- The cross pin of a heavily loaded pivot in a motion platform's leg. Distances run from the pivot's middle.
- Fork: two cheeks, from 23 to 35 mm on either side, each with a Ø20 hole, chamfered 0.6 mm at its outer end.
- Between them: two taper bearings with 20 mm bores, their inner rings centred at ±10.75 mm, and rings and shims that fill the rest.
- It is pushed in by hand from one side, as a neighbouring leg leaves no room for a press.
- On the far side: a washer, 3 mm thick, and a self-locking slotted nut M20 × 1.5, 9 mm high. The nut pulls the cheeks onto the stack.
- An M6 set screw in each cheek presses on the pin.
- Worst load: 14 kN across it, when the leg strikes its stop.
- 120 a year.

Bending sizes this pin. Each bearing puts 7 kN on it, 18.25 mm from the middle of the cheek: 7,000 × 18.25 / 785 mm³ = 163 MPa at Ø20. 42CrMo4 carries that with a good margin.

The shank is 19.98 mm, so it slides through bearings and cheeks by hand. It is induction-hardened and ground, because the set screws would dent a soft surface and the pin would then jam on its way out.

A head of Ø30 × 5 mm stops it at one cheek, with a 0.6 mm fillet underneath. At the other end the shank stops at 34 mm, 1 mm inside the cheek. A 3 mm run-out groove follows, then thread from 37 to 50 mm. The nut seats on the washer at 38 mm, so it has thread all the way and can draw the stack tight, with 3 mm left beyond it. The far end keeps its centre hole from turning.

A plain round head would give no hold, and the pin would turn with its self-locking nut. So the head has two flats, 27 mm across, for a spanner.

The model, in CadQuery:

```python
"""Pin. Slides in by hand. Its nut draws the cheeks onto the shimmed stack until the joint drags with 0.4 N m; a set screw in each cheek then takes up its play."""

from math import hypot
import cadquery as cq

EDGE = 0.6  # fillet under the head
G6 = -0.02
RELIEF_W = 3
RELIEF_DEEP = 1.2
PIN_D = 20
PIN_HEAD = (30, 5)
PIN_FLATS = 27  # across the head, for the spanner that holds the pin while its nut is turned
PIN_END = 50
PIN_CENTRE = (4, 3.5)
FORK_Y = 70


def chamfered(section):
    """Points (diameter, z) of a turned section; a third number on a point breaks that corner."""
    points = []
    for k, (d, z, *cut) in enumerate(section):
        if not cut:
            points.append((d, z))
            continue
        for other in (section[k - 1], section[(k + 1) % len(section)]):
            share = cut[0] / hypot((other[0] - d) / 2, other[1] - z)
            points.append((d + (other[0] - d) * share, z + (other[1] - z) * share))
    return points


def half_section(section):
    return cq.Workplane("XZ").polyline([(d / 2, z) for d, z in chamfered(section)]).close()


PIN_RELIEF = FORK_Y / 2 - 1
PIN_SHANK = PIN_D + G6
PIN_SECTION = [(0, -FORK_Y / 2 - PIN_HEAD[1]), (PIN_HEAD[0], -FORK_Y / 2 - PIN_HEAD[1], 1), (PIN_HEAD[0], -FORK_Y / 2), (PIN_SHANK, -FORK_Y / 2),
               (PIN_SHANK, PIN_RELIEF), (PIN_D - 2 * RELIEF_DEEP, PIN_RELIEF), (PIN_D - 2 * RELIEF_DEEP, PIN_RELIEF + RELIEF_W),
               (PIN_D, PIN_RELIEF + RELIEF_W), (PIN_D, PIN_END, 1.2), (PIN_CENTRE[0], PIN_END), (0, PIN_END - PIN_CENTRE[1])]

pin = half_section(PIN_SECTION).revolve(360, (0, 0, 0), (0, 1, 0))
pin = (
    pin.edges("%CIRCLE")
    .filter(lambda e: abs(e.Center().z + FORK_Y / 2) < 1e-3 and e.radius() < PIN_D / 2)
    .fillet(EDGE)
)
flats = (
    cq.Workplane("XY", origin=(0, 0, -FORK_Y / 2))
    .pushPoints([(-PIN_FLATS, 0), (PIN_FLATS, 0)])
    .rect(PIN_FLATS, PIN_HEAD[0])
    .extrude(-PIN_HEAD[1])
)

result = pin.cut(flats)
```
